One shaft carries both latches of a breaker mechanism. Distances are from the middle between its two side plates, positive to the front; angles are seen from the front, anticlockwise from horizontal.

- Needle bearings without inner rings, 12 x 19 x 16, are centred at -44.5 and +44.5.
- The trip latch turns freely at 0 on loose needles that run on Ø16. It is struck with an estimated 7 kN.
- The closing latch, bore Ø16, is fixed to the shaft at 11 by a 3 mm cross pin at 115°. It stops 4 kN, at another moment.
- Two release fingers, bore Ø12 and 8 wide, are fixed at 61.5 and 84 by 3 mm cross pins at 175° and 138°.

The shaft must locate itself between the bearings. Nothing may stand more than 89 to the front. It has to last 10,000 operations. 1,500 shafts are made a year.

Needles run straight on this shaft in three places, so its surface must be as hard as a bearing ring while the core stays tough against blows. Case-hardened 16MnCr5, ground after hardening, gives both.

The body is Ø16 between shoulders at ±36.3. They stand 0.2 mm from the bearing rings and so locate the shaft. The 7 kN blow on a span of 89 mm makes 156 N m, or about 390 MPa at the middle. The closing latch's pin hole lies 11 mm off, where the moment is a quarter less, 117 N m. But the hole can take a third of the section's strength, which makes about 430 MPa there and some 900 MPa at the hole's edge: this is the shaft's weakest place. It holds, as the core yields only near 600 MPa, and the edge, drilled before hardening, lies in the hard case, which bears some 2000 MPa.

The journals are Ø12. The rear one ends just behind its bearing; the front one runs on to 88 for the two fingers. Small run-outs at the shoulders let the grinding wheel finish the journals. The three 3 mm cross holes are drilled at their angles before hardening.

The model, in OpenSCAD:

```openscad
// Closing shaft. Its body carries both latches, and stands between the rings of its needle bearings.

$fn = 96;

RACE_FIT = 0.01;  // h6: comes off a shaft that is the race of needles or rollers
FLOAT = 0.2;  // between faces that turn on each other
// run-out for the grinding wheel, DIN 509 E
RELIEF_R = 0.6;
RELIEF_DEEP = 0.2;
RELIEF_W = 2;
CROSS_PIN_D = 3;
SPINDLE_D = 12;
PLATE_IN = 42;
PLATE_T = 5;
PLATE_OUT = PLATE_IN + PLATE_T;
LEVER_Y = 7;
SHAFT_BEARING_W = 16;
PROP_PIN_WAY = 115;
LATCH_BORE = 16;
LATCH_SHOULDER = PLATE_IN + (PLATE_T - SHAFT_BEARING_W) / 2 - FLOAT;  // stands FLOAT short of the bearing's ring
CLOSE_FINGER = 265;
ROCKER_FINGER = 228;
FINGER_T = 8;
FINGER_OFF = 10.5;
FINGER_Y = [-80, -PLATE_OUT - FINGER_OFF];  // rear faces of the two fingers, here counted negative to the front
RACE_D = SPINDLE_D - RACE_FIT;

LEAD_IN = 0.5;  // chamfer at both ends
BODY_CHAMFER = 0.6;

CLOSING_PINS = [  // [z, way]
    [FINGER_T / 2 - FINGER_Y[0], ROCKER_FINGER + 90],
    [FINGER_T / 2 - FINGER_Y[1], CLOSE_FINGER + 90],
    [FINGER_T / 2 + LEVER_Y, PROP_PIN_WAY]
];

d = RACE_D;
body = (LATCH_BORE - RACE_FIT) / 2;

// The points of the run-out with which a ground diameter rises from its shoulder.
function relieved(d, shoulder) = concat(
    [for (a = [270 : -7.5 : 180])
        [d / 2 - RELIEF_DEEP + RELIEF_R * (1 + cos(a)), shoulder + RELIEF_R * (1 + sin(a))]],
    [[d / 2 - RELIEF_DEEP, shoulder + 2 * RELIEF_R]]
);

// The profile (r, z) from the body to one end of the shaft.
function side(end) = concat(
    [[body, LATCH_SHOULDER - BODY_CHAMFER], [body - BODY_CHAMFER, LATCH_SHOULDER]],
    relieved(d, LATCH_SHOULDER),
    [
        [d / 2, LATCH_SHOULDER + RELIEF_W],
        [d / 2, end - LEAD_IN],
        [d / 2 - LEAD_IN, end],
        [0, end]
    ]
);

// The same profile towards -z, from the end back to the body.
function flipped(points) = [for (i = [len(points) - 1 : -1 : 0]) [points[i][0], -points[i][1]]];

module cross_hole(d, z, way = 0, length = 80) {
    translate([0, 0, z])
        rotate([0, 90, way])
            cylinder(d = d, h = length, center = true);
}

difference() {
    rotate_extrude()
        polygon(concat(
            flipped(side(LATCH_SHOULDER + SHAFT_BEARING_W + 1)),
            side(FINGER_T - FINGER_Y[0])
        ));
    for (pin = CLOSING_PINS)
        cross_hole(CROSS_PIN_D, pin[0], pin[1]);
}
```
